A child of up to 60 kg sits astride this pad, the soft part of a unicycle saddle, with thighs moving past it at every turn. 20,000 a year.

The datum is the saddle's underside line: an arc of 195 mm radius, centred above the post, from 19 degrees behind it to 42 degrees ahead, with straight ends.
- Base below: steel, its rim's upper face 3 mm above the line. A raised channel, about 45 mm wide on top, reaches 17 mm. The long edges turn up to 8 mm. On the channel lie the heads of four carriage bolts, 16 mm wide and standing 3.4 mm above it: a pair 33 mm behind the post and a pair 33 mm ahead, measured along the line, each bolt 9 mm from the middle.
- Cover: 1 mm stretch vinyl, a top panel sewn inside two side panels and so 2 mm thick along the seam, pulled tight over everything, so hollows would show as wrinkles.
- End guards: round cups that leave 58.2 mm radius about a point 69.5 mm behind the post, and 41.2 mm about 154 mm ahead, both measured along the line, cover included.

The rider must not feel the channel, and should not slide off forward or backward.

Moulded polyurethane foam gives the crowned top and the fitted underside in one shot, with no carving or stacked layers.

The underside copies the base, with room for its bolt heads: it sits between the turned-up edges and over the channel, so glue holds it all round and it cannot shift. Above the channel about 46 mm of foam remains at the middle, to keep the steel away from the rider. Without room for the four bolt heads, they would stand 3.4 mm into the foam and hold it off the glue around them. So the underside has two pockets across the channel, one over each pair of heads, 36 x 18 mm with round ends and 4 mm deep. They clear the heads by 1 mm at the sides and 0.6 mm above; about 41 mm of foam is left above them at the middle.

Seen from above, the pad is 112 mm wide at the rear, to support the seat bones, and narrows to 78 mm ahead of the post, where the thighs pass. Both ends are round and fit inside the guards, with room for the cover.

Along its length it follows the base's curve and so rises at both ends; the rider sits in the dip. Across, the top is crowned everywhere, so that the vinyl, pulled down at both sides, also lies close in the dip. How far the foam sinks under a heavy child is still to be tested.

CAD program (FreeCAD, mm):

```python
"""Pad."""

import FreeCAD as App
import Part
from FreeCAD import Vector
from math import cos, degrees, radians, sin, tan

SADDLE_R = 195
REAR_TILT = -19
FRONT_TILT = 42
REAR_S, FRONT_S = SADDLE_R * radians(REAR_TILT), SADDLE_R * radians(FRONT_TILT)
TAIL, NOSE = (-69.5, 58, 44.5, 8.5, 20), (154, 41, 50, 1.5, 10.5)  # round ends: s, radius, seam, its rise to the tip, crown
WAIST = [(-50, 56.5, 44.3, 65), (-30, 52.5, 44.5, 64.5), (-10, 47.5, 45, 64),
         (10, 44, 45.3, 63.5), (30, 42, 45.8, 63), (50, 41.3, 46.5, 62.5), (70, 41, 47.5, 62.3),
         (92, 41, 48.5, 62.3), (114, 41, 49.2, 62.3), (135, 41, 49.7, 61.7)]  # s, half width, seam, top
SPINE_ENDS = (TAIL[0] - TAIL[1] - 25, NOSE[0] + NOSE[1] + 25)
COVER_T = 1
SIDE_LEAN = 0.04
BASE_T, CHANNEL_HIGH, CHANNEL_TOP, CHANNEL_FOOT, BASE_BEND_R = 2, 15, 22.5, 28, 3
EDGE_HIGH, EDGE_R, EDGE_DRAFT, EDGE_RUN_OUT = 8, 4, 5, 3  # the base's long edges are turned up into the foam
REAR_CUP = (28,)
FRONT_CUP = (1, 18)
STUD_S = (REAR_S - REAR_CUP[0], *(FRONT_S + x for x in FRONT_CUP))
CHANNEL_ENDS = (STUD_S[0] + 4, STUD_S[-1] - 4)
BOLT_S = (-33, 33)  # a pair of bolt heads lies on the channel at each
POCKET_L, POCKET_W, POCKET_DEEP = 36, 18, 4  # the heads are 16 wide, 9 from the middle, and stand 3.4 above the channel


def spine(s):
    """The place at s on the saddle's underside: an arc with a straight at each end."""
    on_arc = min(max(s, REAR_S), FRONT_S)
    turn = App.Rotation(Vector(0, 1, 0), -degrees(on_arc / SADDLE_R))
    return (App.Placement(Vector(0, 0, SADDLE_R), turn)
            * App.Placement(Vector(s - on_arc, 0, -SADDLE_R), App.Rotation()))


def along_spine(wire, rear, front):
    """A solid with the cross-section wire, drawn in the YZ plane, that follows the spine from rear to front."""
    face = Part.Face(wire)
    rear_run = face.extrude(Vector(REAR_S - rear, 0, 0))
    rear_run.Placement = spine(rear)
    curve = face.revolve(Vector(0, 0, SADDLE_R), Vector(0, -1, 0), FRONT_TILT - REAR_TILT)
    curve.Placement = spine(REAR_S)
    front_run = face.extrude(Vector(front - FRONT_S, 0, 0))
    front_run.Placement = spine(FRONT_S)
    return curve.fuse([rear_run, front_run])


def saddle_rows(inset):
    """(s, half width, seam, top) from tail to nose, less inset all round."""
    def round_end(end, way, angles):
        s, r, seam, rise, crown = end
        for a in map(radians, angles):
            edge = seam + rise * cos(a) ** 2
            yield s + way * (r - inset) * cos(a), (r - inset) * sin(a), edge, edge + crown * sin(a) ** 1.5

    waist = [(s, w - inset, seam, top) for s, w, seam, top in WAIST]
    return [*round_end(TAIL, -1, (4, 21, 38, 55, 72, 90)), *waist, *round_end(NOSE, 1, (90, 68, 47, 26, 5))]


def crowned_body(depth):
    """What the top panel covers, from its outside (depth 0) or further in."""
    sections = []
    for s, w, seam, top in saddle_rows(COVER_T + depth):
        foot, stitch = (w, -depth), ((1 - SIDE_LEAN) * w, seam - 0.5 - 0.85 * depth)
        crest = top - 0.95 * depth
        shoulder = (0.68 * w, stitch[1] + 0.68 * (crest - stitch[1]))
        corners = [Vector(0, y, z) for y, z in ((-stitch[0], stitch[1]), (-foot[0], foot[1]), foot, stitch)]
        crown = Part.BSplineCurve()
        crown.interpolate([corners[3], Vector(0, *shoulder), Vector(0, 0, crest),
                           Vector(0, -shoulder[0], shoulder[1]), corners[0]])
        sides = [Part.LineSegment(a, b).toShape() for a, b in zip(corners, corners[1:])]
        section = Part.Wire([*sides, crown.toShape()])
        section.Placement = spine(s)
        sections.append(section)
    return Part.makeLoft(sections, True, False, False, 8)


def layer(low, high):
    """A wide slab that follows the saddle's underside."""
    corners = [(-80, low), (80, low), (80, high), (-80, high), (-80, low)]
    return along_spine(Part.makePolygon([Vector(0, y, z) for y, z in corners]), *SPINE_ENDS)


def rounded_polygon(points, bends):
    """A polygon with some corners rounded, each given as (corner, radius)."""
    radii = dict(bends)
    corners = []
    for i, point in enumerate(points):
        corner = Vector(0, *point)
        if point not in radii:
            corners.append([corner])
            continue
        r = radii[point]
        back = (Vector(0, *points[i - 1]) - corner).normalize()
        ahead = (Vector(0, *points[(i + 1) % len(points)]) - corner).normalize()
        half_angle = back.getAngle(ahead) / 2
        reach = r / tan(half_angle)
        middle = corner + (back + ahead).normalize() * (r / sin(half_angle) - r)
        corners.append([corner + back * reach, middle, corner + ahead * reach])

    edges = []
    for start, end in zip(corners, corners[1:] + corners[:1]):
        edges.append(Part.LineSegment(start[-1], end[0]).toShape())
        if len(end) == 3:
            edges.append(Part.Arc(*end).toShape())
    return Part.Wire(edges)


def below_base(lift):
    """All that lies under the base's lower face, or under the face lift above it: a flat rim round a channel with round ends."""
    shift, (rear, front) = lift * tan(radians(35)), CHANNEL_ENDS
    top, foot = (CHANNEL_TOP + shift, CHANNEL_HIGH + lift), (CHANNEL_FOOT + shift, COVER_T + lift)
    right = [(120, -100), (120, COVER_T + lift), foot, top]
    left = [(-y, z) for y, z in reversed(right)]
    bends = [(top, BASE_BEND_R + lift), (foot, BASE_BEND_R + BASE_T - lift)]
    half = rounded_polygon([(0, -100), *right, (0, CHANNEL_HIGH + lift)], bends)
    hat = rounded_polygon([*right, *left], [*bends, *[((-y, z), r) for (y, z), r in bends]])

    rear_end = Part.Face(half).revolve(Vector(0, 0, 0), Vector(0, 0, 1), 180)
    front_end = rear_end.copy()
    rear_end.Placement = spine(rear)
    front_end.Placement = spine(front) * App.Placement(Vector(0, 0, 0), App.Rotation(Vector(0, 0, 1), 180))
    return along_spine(hat, rear, front).fuse([rear_end, front_end])


def trough(lift):
    """The room between the base's turned-up edges, over its lower face or over the face lift above it."""
    sections, floor = [], COVER_T + lift - 0.2
    tail = [(TAIL[0] - beyond, TAIL[1] - EDGE_RUN_OUT) for beyond in (80, 58, 38, 18)]
    nose = [(NOSE[0] + beyond, NOSE[1] - EDGE_RUN_OUT) for beyond in (15, 36, 60)]
    for s, w, *_ in [*tail, TAIL, *WAIST, NOSE, *nose]:
        edge = w * (1 - SIDE_LEAN * EDGE_HIGH / TAIL[2]) - COVER_T - lift - 0.1
        points = [(side * (edge + (z - EDGE_HIGH) * tan(radians(EDGE_DRAFT))), z)
                  for side in (1, -1) for z in (floor, 30)[::side]]
        section = rounded_polygon(points, [(points[0], EDGE_R - lift), (points[-1], EDGE_R - lift)])
        section.Placement = spine(s)
        sections.append(section)
    return Part.makeLoft(sections, True, False, False, 8)


def under_base(lift, high):
    """below_base, and all that lies outside the edges, up to high."""
    return layer(-5, high).cut(trough(lift)).fuse(below_base(lift))


def head_pocket(s):
    """The room for the pair of bolt heads at s: a slot across the channel, begun inside the base's steel."""
    r, y, z = POCKET_W / 2, (POCKET_L - POCKET_W) / 2, CHANNEL_HIGH
    slot = Part.Wire([
        Part.LineSegment(Vector(r, -y, z), Vector(r, y, z)).toShape(),
        Part.Arc(Vector(r, y, z), Vector(0, y + r, z), Vector(-r, y, z)).toShape(),
        Part.LineSegment(Vector(-r, y, z), Vector(-r, -y, z)).toShape(),
        Part.Arc(Vector(-r, -y, z), Vector(0, -y - r, z), Vector(r, -y, z)).toShape(),
    ])
    pocket = Part.Face(slot).extrude(Vector(0, 0, BASE_T + POCKET_DEEP))
    pocket.Placement = spine(s)
    return pocket


def make_pad():
    # Foam between base and cover
    pad = crowned_body(COVER_T).cut(under_base(BASE_T, EDGE_HIGH))
    for s in BOLT_S:
        pad = pad.cut(head_pocket(s))
    return pad.removeSplitter()


result = make_pad()
Part.show(result)
```
